At the root of a drone's folding arm, this piece carries the boom and swings 90 degrees down in a fork. Take x outward from the hinge and z up from the arm's axis. The 4 mm pin lies at z = -15, in bushes 6 mm outside. The fork has cheeks 23.2 mm apart, a back wall at x = -6 whose lip, down to z = -26, stops the folded arm, and a roof at z = 17.5. The boom is an octagonal tube, 22 x 35 mm, wall 1.5 mm, starting at x = 10. At x = 16 an M5 lock screw reaches down to z = 10, and an M4 screw from below reaches z = -8.5. Two 7.4 mm friction shoes with a spring between them rub on the cheeks at x = 1.7, z = 7.6. Six 2.2 mm leads in 13 x 11 mm sleeving pass from z = -8 up. Thrust is 45 N, 264 mm out; 800 are made a year.

The knuckle must turn close to the back wall, stop square on it, and leave the leads free. I mill it from 6061, 22 mm wide. Its ear is round about the pin with a 5.7 mm radius and clears the wall by 0.3 mm. The heel lies 6 mm below the pin, so at 90 degrees it comes flat on the wall. Above the ear the back is cut away to x = -3; that 3 mm bay is wider than a lead, so none gets nipped.

A 32 mm spigot fits the boom with 0.05 mm a side and spreads the bending moment. A pocket 19 mm deep lightens its outer end and leaves solid metal round both screws. The M5 thread has about 13 mm of metal and the M4 about 8 mm. One cross bore of 7.5 mm takes both shoes and their spring, and another of 6 mm takes the bushes.

The model, in FreeCAD:

```python
"""Arm knuckle. Origin on the arm's axis above the pin."""

import math
import FreeCAD as App
import Part
from FreeCAD import Vector

LEAD_IN, EDGE_BREAK = 0.4, 0.3  # chamfers at the spigot's end; at the mouths of the cross bores
BOOM_W, BOOM_H, BOOM_CORNER, BOOM_EDGE = 22, 35, 5, 2.5  # octagonal tube
BOOM_WALL = 1.5
SLIP = 0.05  # a side, in the boom's bore, which its mandrel sizes
FORK_R = 126
BOOM_IN = 146
FORK_WALL = 4
WAY_FLOOR = -8
KNUCKLE_WAY = (13, 11, 4.2)
FOLD_R = 136
FOLD_Z = -15
KNUCKLE_HEEL = FOLD_R - FORK_R - FORK_WALL  # below the pin; folded, it lies flat on the back wall's lip
KNUCKLE_RAMP = 3  # degrees, from the ear to the heel; the ear is round about the pin and swings clear of the back wall
KNUCKLE_EAR, KNUCKLE_TOP, KNUCKLE_SPIGOT = 5.7, 16.8, 32
KNUCKLE_BAY = 3  # stays open behind the knuckle, wider than a motor lead, so that none is nipped
KNUCKLE_R = FORK_R + FORK_WALL + KNUCKLE_BAY
KNUCKLE_POCKET = (15.5, 27, 5.2, 19)  # lightens the spigot: width, height, corner, depth
FOLD_BUSH = (6, 9.5, 8, 0.5)  # outside, length, flange, flange thickness
SHOE_AT = (1.7, 7.6)
SHOE_BORE = 7.5
LOCK_R = 152
LOCK_THREAD = 5
BOOM_THREAD = 4


def round_along_x(solid, radius):
    """Fillets the edges that run along the arm."""
    edges = [e for e in solid.Edges if e.BoundBox.YLength < 0.01 and e.BoundBox.ZLength < 0.01]
    return solid.makeFillet(radius, edges)


def octagon(x, length, w, h, corner, edge):
    """An octagonal bar along the arm from x."""
    a, b = w / 2, h / 2
    points = [
        (a, corner - b), (a, b - corner), (a - corner, b), (corner - a, b),
        (-a, b - corner), (-a, corner - b), (corner - a, -b), (a - corner, -b),
    ]
    outline = Part.makePolygon([Vector(x, y, z) for y, z in points + points[:1]])
    return round_along_x(Part.Face(outline).extrude(Vector(length, 0, 0)), edge)


def boom_outline(x, length, grow=0.0):
    """The boom's outside, grown or shrunk all round."""
    return octagon(x, length, BOOM_W + 2 * grow, BOOM_H + 2 * grow, BOOM_CORNER + grow * (2 - math.sqrt(2)), BOOM_EDGE + grow)


def way_z(way):
    return WAY_FLOOR + way[1] / 2


def rounded_bar(x, length, w, h, corner, z=0.0):
    """A bar of rounded rectangular section along the arm from x, centred at height z."""
    return round_along_x(Part.makeBox(length, w, h, Vector(x, -w / 2, z - h / 2)), corner)


def bore(solid, at, way, d, depth, lead=0.0):
    """A flat-bottomed hole from a face, with a lead-in chamfer."""
    at, way = Vector(*at), Vector(*way)
    solid = solid.cut(Part.makeCylinder(d / 2, depth, at, way))
    if lead:
        solid = solid.cut(Part.makeCone(d / 2 + lead, d / 2, lead, at, way))
    return solid


def ear_point(angle):
    """A point of the ear's round, about the pin."""
    a = math.radians(angle)
    return KNUCKLE_EAR * math.cos(a), FOLD_Z + KNUCKLE_EAR * math.sin(a)


def on_side(point):
    return Vector(point[0], -BOOM_W / 2, point[1])


shoulder, heel, back = BOOM_IN - FOLD_R, FOLD_Z - KNUCKLE_HEEL, KNUCKLE_R - FOLD_R
ear, end = (-KNUCKLE_EAR, FOLD_Z), shoulder + KNUCKLE_SPIGOT
x, z = ear_point(-90 - KNUCKLE_RAMP)
ramp = (x, z), (x + (z - heel) / math.tan(math.radians(KNUCKLE_RAMP)), heel)

ear_arc = Part.Arc(on_side(ear), on_side(ear_point((-180 - 90 - KNUCKLE_RAMP) / 2)), on_side(ramp[0])).toShape()
sides = Part.makePolygon([on_side(p) for p in (
    *ramp, (shoulder, heel), (shoulder, KNUCKLE_TOP), (back, KNUCKLE_TOP),
    (back, WAY_FLOOR - 1), (-KNUCKLE_EAR, FOLD_Z + 2), ear,
)])
knuckle = Part.Face(Part.Wire([ear_arc] + sides.Edges)).extrude(Vector(0, BOOM_W, 0))
knuckle = knuckle.makeFillet(4.2, [
    e for e in knuckle.Edges
    if abs(e.CenterOfMass.y) < 0.01 and FOLD_Z + 1 < e.CenterOfMass.z < WAY_FLOOR
])
knuckle = knuckle.makeChamfer(BOOM_CORNER, [
    e for e in knuckle.Edges
    if e.CenterOfMass.z > KNUCKLE_TOP - 0.01 and abs(e.CenterOfMass.y) > BOOM_W / 2 - 0.01
])

spigot = boom_outline(shoulder, KNUCKLE_SPIGOT, -BOOM_WALL - SLIP)
spigot = spigot.makeChamfer(LEAD_IN, [e for e in spigot.Edges if e.CenterOfMass.x > end - 0.01])
knuckle = knuckle.fuse(spigot).removeSplitter()

knuckle = knuckle.cut(rounded_bar(-KNUCKLE_EAR, KNUCKLE_EAR + end, *KNUCKLE_WAY, way_z(KNUCKLE_WAY)))
knuckle = knuckle.cut(rounded_bar(end - KNUCKLE_POCKET[3], KNUCKLE_POCKET[3], *KNUCKLE_POCKET[:3]))
for side in (-1, 1):
    knuckle = bore(knuckle, (0, side * BOOM_W / 2, FOLD_Z), (0, -side, 0), FOLD_BUSH[0], BOOM_W / 2, EDGE_BREAK)
    knuckle = bore(knuckle, (SHOE_AT[0], side * BOOM_W / 2, SHOE_AT[1]), (0, -side, 0), SHOE_BORE, BOOM_W / 2, EDGE_BREAK)
knuckle = bore(knuckle, (LOCK_R - FOLD_R, 0, BOOM_H / 2), (0, 0, -1), LOCK_THREAD, BOOM_H / 2)  # M5
knuckle = bore(knuckle, (LOCK_R - FOLD_R, 0, -BOOM_H / 2), (0, 0, 1), BOOM_THREAD, BOOM_H / 2)  # M4

result = knuckle
Part.show(result)
```
